1,500 a year are needed of the pinion that a hand key turns to tighten a three-jaw chuck. It lies radially, and distances are from the chuck's axis.

- Key: 8 mm square, up to 30 Nm, from the rim at 50 mm.
- Scroll: 27 straight bevel teeth, module 2.5, pressure angle 25°, profile shift -0.25, addendum 1.5 mm, between 24.5 and 33.75 mm. It turns about the chuck's axis, 7 turns for 27 of the key.
- Chuck body: a 25 mm bore from 35.7 mm to the rim, where the pinion goes in, and a 7 mm hole from 11 to 20 mm. Inside that, work passes.
- A fixed pin, 3.5 mm thick, at 42 mm keeps the pinion in; its tip is 10.2 mm from the pinion's axis.
- A cover's sleeve at 20.1 to 23.5 mm leaves a 12 mm gap.
- Greased once; dust and chips.

Seven teeth against 27 give the ratio. At their mean radius of 7.55 mm the key's torque becomes 30 / 0.00755 = 4.0 kN, so I use 16MnCr5, case-hardened for hard flanks over a tough core. It is turned, broached and milled tooth by tooth. So few teeth would interfere at their roots; the 25° pressure angle, a shift of +0.25 and the scroll's short addendum prevent it.

Journals of 24.92 and 6.92 mm, each side of the teeth, stop it tilting away from the scroll. At the teeth's ends the 9 mm collar and 12 mm neck lie below the roots, for the cutter's run-out. The neck carries 16 x 30,000 / (π x 12³) = 88 MPa in torsion.

The teeth push the pinion outward with 4.0 kN x tan 25° x sin 14.5° = 0.47 kN. A groove 4 mm wide, 20 mm across its floor, catches the pin. Behind the 9 mm socket, 1.5 mm of drilled hole has room for 79 mm³, but the broach cuts about 89 mm³ from the corners, and loose chips take more. So it stops at 6 mm, the chips are cleared with the drill, and the room takes the 35 mm³ of the last 3 mm.

The part in build123d (millimetres):

```python
"""Pinion. z outward from the chuck's axis."""

from math import acos, atan2, cos, degrees, hypot, pi, radians, sin, tan
from build123d import *

RUNNING = 0.04
PRESSURE_ANGLE = radians(20)
CHUCK_BORE = 22
BOLT_CIRCLE = 84
HUB_D = 40
BEVEL_MODULE, PINION, CROWN, BEVEL_ANGLE, BEVEL_SHIFT, BEVEL_BACKLASH = 2.5, 7, 27, radians(25), 0.25, 0.14
BEVEL_IN, BEVEL_OUT, BEVEL_ROOT_R = 24.5, BEVEL_MODULE * CROWN / 2, 1
PINION_D = 25
PINION_FACE = 47.5
PINION_HEAD = 36.5
PILOT_D, PINION_COLLAR, PINION_NECK, PINION_GROOVE = 7, 9, 12, (20, 4)
SOCKET, SOCKET_PILOT, SOCKET_DEPTH, SOCKET_ROOM, SOCKET_MOUTH = 8, 8.2, 9, 1.5, 12  # square 8 for the chuck key


def polar(r, angle):
    return r * cos(radians(angle)), r * sin(radians(angle))


def steps(z, *rows, bore=False, c=0.5, sharp=None):
    """Half outline (r, z) of a stepped shaft or bore from z on; rows are (diameter, end). Outer corners are chamfered by c, but for one diameter."""
    way, points = (-1 if bore else 1), []
    for k, (d, end) in enumerate(rows):
        before, after = (rows[j][0] if 0 <= j < len(rows) else d - 9 * way for j in (k - 1, k + 1))
        points += [(d / 2 - way * c, z), (d / 2, z + c)] if way * (d - before) > 2 * c and d != sharp else [(d / 2, z)]
        points += [(d / 2, end - c), (d / 2 - way * c, end)] if way * (d - after) > 2 * c and d != sharp else [(d / 2, end)]
        z = end
    return points


def section(outside, inside=None):
    """The face to revolve about z, between an outside and a bore."""
    inside = inside or [(0, z) for r, z in (outside[0], outside[-1]) if r]
    with BuildSketch(Plane.XZ) as half:
        Polygon(*outside, *inside[::-1], align=None)
    return half.sketch


def band(inner, outer, z0, z1):
    return section([(outer / 2, z0), (outer / 2, z1)], [(inner / 2, z0), (inner / 2, z1)])


def face_at(z):
    return Plane.XY.offset(z)


def flank(module, teeth, shift, thinner, low, high, angle=PRESSURE_ANGLE):
    """Points (radius, half the tooth's angle) up an involute flank."""
    base = module * teeth / 2 * cos(angle)
    at_base = (pi / 2 + 2 * shift * tan(angle) - thinner / module) / teeth + tan(angle) - angle
    radii = [max(low, base) + (high - max(low, base)) * (k / 4) ** 1.5 for k in range(5)]
    return [(r, degrees(at_base - tan(acos(base / r)) + acos(base / r))) for r in radii]


def between_flanks(points, low, root=0):
    """The face between a flank (radius, angle) and its mirror image, down to the radius low, where root rounds its corners."""
    side = [polar(*p) for p in points]
    x, y = polar(low, points[0][1])
    with BuildSketch() as face:
        with BuildLine():
            Spline(*side)
            Spline(*[(u, -v) for u, v in side])
            ThreePointArc(side[-1], (points[-1][0], 0), (side[-1][0], -side[-1][1]))
            Polyline(*([side[0], (x, y), (x, -y)] if low < points[0][0] else [side[0]]), (side[0][0], -side[0][1]))
        make_face()
        if root:
            fillet(face.vertices().sort_by(Axis.X)[:2], root)
    return face.sketch


def tooth_gap(module, teeth, shift, thinner, dedendum=1.25, angle=PRESSURE_ANGLE, root=0):
    low, high = (module * (teeth / 2 + shift + k) for k in (-dedendum, 1.15))
    return between_flanks([(r, 180 / teeth - a) for r, a in flank(module, teeth, shift, thinner, low, high, angle)], low, root)


def bevel_section(teeth, mate, shift):
    """One tooth space of a straight bevel gear about z, at its outer end; the cones' apex is the origin."""
    cone, reach = atan2(teeth, mate), BEVEL_MODULE * hypot(teeth, mate) / 2
    back = Plane((0, 0, reach / cos(cone)), x_dir=(cos(cone), 0, -sin(cone)), z_dir=(sin(cone), 0, cos(cone)))
    return back * tooth_gap(BEVEL_MODULE, teeth / cos(cone), shift, BEVEL_BACKLASH, 1.15, BEVEL_ANGLE, BEVEL_ROOT_R)


def bevel_gap(teeth, mate, shift):
    gap = bevel_section(teeth, mate, shift)
    with BuildPart() as space:
        loft([scale(gap, k, about=(0, 0, 0), mode=Mode.PRIVATE).face() for k in (0.68, 1.06)], ruled=True)
    return space.part


def tip_cone(teeth, mate, shift):
    """Radius over height of a bevel gear's tip cone; the teeth are stubbed to 0.85 module."""
    return tan(atan2(teeth, mate) + atan2(2 * (0.85 + shift), hypot(teeth, mate)))


PINION_GEAR = (PINION, CROWN, BEVEL_SHIFT)
PINION_SLOPE = tip_cone(*PINION_GEAR)
GROOVE_Z = (BOLT_CIRCLE - PINION_GROOVE[1]) / 2
PINION_OUTSIDE = steps(CHUCK_BORE / 2 + 1, (PILOT_D - 2 * RUNNING, HUB_D / 2 + 0.2), (PINION_COLLAR, BEVEL_IN), sharp=PINION_COLLAR)
PINION_OUTSIDE += [(z * PINION_SLOPE, z) for z in (BEVEL_IN, BEVEL_OUT)] + [(PINION_NECK / 2, BEVEL_OUT), (PINION_NECK / 2, PINION_HEAD)]
PINION_OUTSIDE += [(PINION_D / 2 - RUNNING, PINION_HEAD)] + steps(PINION_HEAD, (PINION_D - 2 * RUNNING, PINION_FACE), c=1.2)[2:]

with BuildPart() as pinion:
    revolve(section(PINION_OUTSIDE), Axis.Z)
    revolve(band(PINION_GROOVE[0], PINION_D, GROOVE_Z, GROOVE_Z + PINION_GROOVE[1]), Axis.Z, mode=Mode.SUBTRACT)
    with PolarLocations(0, PINION, 180 / PINION):
        add(bevel_gap(*PINION_GEAR), mode=Mode.SUBTRACT)
    with BuildSketch(face_at(PINION_FACE)):
        Rectangle(SOCKET, SOCKET, rotation=45)
    extrude(amount=-SOCKET_DEPTH, mode=Mode.SUBTRACT)
    with Locations(face_at(PINION_FACE)):
        CounterSinkHole(SOCKET_PILOT / 2, SOCKET_MOUTH / 2, SOCKET_DEPTH + SOCKET_ROOM, 90)

result = pinion.part
```
